Grass and stones must stay out of the belt drive under a mower's deck, just above the spinning blade. This piece closes the space round the engine's pulley. It comes off whenever the belt is changed. Make 400 a year.

Datum: the crankshaft's axis and the deck's underside. Steel ribs 65 mm deep cross the deck 136 mm ahead of the axis and 136 mm behind it. The front one has an unused slot of 42 by 11 mm, its middle 21 mm down and 82 mm to the left. The rear one has a window of 104 by 22 mm, its middle 24 mm down, through which the belt runs on under another cover. Between them a plate 200 mm wide and 6.35 mm thick is welded to the underside. M8 threads in the deck lie 87 mm ahead and 78 mm behind, 120 mm to each side.

The pulley is 94 mm across and ends 32 mm down. Below it the blade's mount continues as a 42 mm neck, then a 74 mm flange from 62.6 mm down. It is already in place when this piece goes on. Knife bolts sweep round with their tips 52.9 mm down.

The ribs already close front and rear, but for their slots, so the guard only needs a floor and two sides. The front rib's slot is open to the blade and lets in stones of up to 11 mm. I ask the deck's designer to leave this slot of 42 by 11 mm out of the front rib, for nothing on the guard covers it. I fold it as a channel from 1.5 mm DC01, laser-cut first and powder-coated after.

The depth has to fall between the pulley at 32 mm and the knife bolts at 52.9 mm. At 44 mm the floor's inner face is 10.5 mm below the pulley, and its outer face 8.9 mm above the bolts.

The channel is 214 mm wide outside, which leaves 5.5 mm on each side of the 200 mm plate. Flanges of 27 mm carry four 9 mm holes for the M8 bolts. It is 264 mm long, 4 mm short of each rib, so it drops out without catching on weld beads.

A 78 mm hole lets the floor pass over the 74 mm flange, so the blade's mount stays on the crankshaft. Round the 42 mm neck the hole alone would leave an 18 mm gap, where clippings and stones of up to 18 mm get in. So a collar of the same sheet, 78 mm inside and 16 mm long, is rolled from a strip and welded under the hole before the coat. The collar ends 60 mm down, 2.6 mm above the flange, and narrows the way in to about 3 mm. The knife bolts pass well outside it, 120 mm from the axis. Some fine clippings and grit will still get in there, and through the 4 mm at each rib.

The model, in CadQuery:

```python
"""Belt guard. The front is -x, and z = 0 is the deck's underside. The crankshaft's axis stands at x = -85, y = 0."""

import cadquery as cq

THIN = 1.52
BOX_R = 2
CLEAR = {3: 3.4, 4: 4.5, 6: 6.6, 8: 9, 10: 11}
GUARD_W, GUARD_FLANGE, GUARD_HOLE, GUARD_GAP = 214, 27, 78, 4
GUARD_H = 44
COLLAR_L = 16  # ends 2.6 above the flange of the blade's mount
GUARD_BOLTS = [(x, side * 120) for x in (-172, -7) for side in (-1, 1)]
CRANK_X = -85
DOUBLER_L = 272
RIB_X, BELT_RIB_X = (-300, CRANK_X - DOUBLER_L / 2, 300), CRANK_X + DOUBLER_L / 2  # the ribs' inner faces; the guard lies between RIB_X[1] and BELT_RIB_X


def guard_channel(front, rear, depth, bolts):
    """A channel under the deck, whose ends two ribs close."""
    half, out = GUARD_W / 2, GUARD_W / 2 + GUARD_FLANGE
    side = [
        (half, -depth),
        (half, -THIN),
        (out, -THIN),
        (out, 0),
        (half - THIN, 0),
        (half - THIN, THIN - depth),
    ]
    section = side + [(-y, z) for y, z in reversed(side)]
    channel = (
        cq.Workplane("YZ")
        .workplane(offset=front + GUARD_GAP)
        .polyline(section)
        .close()
        .extrude(rear - front - 2 * GUARD_GAP)
    )

    # the bends, inside and outside
    middle = (front + rear) / 2
    for y, z, r in (
        (half, -depth, BOX_R + THIN),
        (half - THIN, THIN - depth, BOX_R),
        (half - THIN, 0, BOX_R + THIN),
        (half, -THIN, BOX_R),
    ):
        left = cq.selectors.NearestToPointSelector((middle, -y, z))
        right = cq.selectors.NearestToPointSelector((middle, y, z))
        channel = channel.edges(left + right).fillet(r)

    holes = cq.Workplane("XY").pushPoints(bolts).circle(CLEAR[8] / 2).extrude(-THIN)
    return channel.cut(holes)


collar_end = cq.Workplane("XY", origin=(CRANK_X, 0, -GUARD_H - COLLAR_L))
collar = collar_end.circle(GUARD_HOLE / 2 + THIN).extrude(COLLAR_L)  # collar, welded under the floor against stones
bore = collar_end.circle(GUARD_HOLE / 2).extrude(GUARD_H + COLLAR_L)

result = guard_channel(RIB_X[1], BELT_RIB_X, GUARD_H, GUARD_BOLTS).union(collar).cut(bore)
```
